In a drinks kiosk, ice falls through an upright stainless tube of 60 mm diameter and 1.5 wall that passes a 62 mm hole in a steel shelf, and this part hangs the tube in that hole and covers the gap round it. The tube reaches from 40 mm below the shelf's top to 240 above, and the shelf has two M4 threads, 42 mm to the left and right of the tube's axis. Expect meltwater, wiping, and a knock of 20 N at the tube's upper end; tube and part come out together for cleaning, and 300 a year are needed. The ice maker's spout ends 5 mm above the tube.

A flat flange does all of this except come out past the spout, so it is laser-cut from 2 mm sheet with no bends. 304 matches the tube, so the two can be welded and passivated as one washable piece.

The middle hole is 60.3 mm, which leaves 0.15 mm all round: close enough to centre the tube for welding.

The outline is 102 × 76 mm. Front and back it overlaps the 62 mm hole by 7 mm, which covers the gap. To the sides it reaches past the threads and leaves about 7 mm of metal outside each 4.5 mm screw hole. The screw heads stand 8 mm clear of the tube, so a key gets in.

A 20 N knock at 240 mm makes 4.8 N m. The flange tips about its edge at 38 mm, so the two screws share 126 N, which is little for M4.

The corners are rounded to 20 mm, so a cloth doesn't catch on them.

As drawn, tube and part don't come out for cleaning. The tube must rise 40 mm to leave its hole, and the spout stops it after 5. The ice maker can't come off for each wash, because refrigerant pipes tie it to its condensing unit. So the tube must be cut to end 180 mm above the shelf, which leaves 65 mm under the spout. A food-grade silicone sleeve 80 mm long, pushed 20 mm over the tube's end, guides the ice up to the present 240 mm, and slides down the tube before the lift. The flange stays as it is.

The model, in FreeCAD:

```python
"""Ice chute collar."""

import FreeCAD as App
import Part
from FreeCAD import Vector

PLATE = 2
CLEARANCE = {3: 3.4, 4: 4.5, 5: 5.5, 12: 13}
ICE_CHUTE = 60
ICE_SCREWS = ((-42, 0), (42, 0))


def pad(us, vs, start, end, r):
    """A rectangle between us and vs with corners of radius r, extruded."""
    box = Part.makeBox(us[1] - us[0], vs[1] - vs[0], end - start, Vector(us[0], vs[0], start))
    corners = [e for e in box.Edges if e.BoundBox.ZLength > (end - start) / 2]
    return box.makeFillet(r, corners)


def rounds(points, d, start, end):
    """Round bosses or holes."""
    return [Part.makeCylinder(d / 2, end - start, Vector(x, y, start)) for x, y in points]


MIDDLE = [(0, 0)]

collar = pad((-51, 51), (-38, 38), 0, PLATE, 20)
collar = collar.cut(rounds(MIDDLE, ICE_CHUTE + 0.3, 0, PLATE))
collar = collar.cut(rounds(ICE_SCREWS, CLEARANCE[4], 0, PLATE))

result = collar
Part.show(result)
```
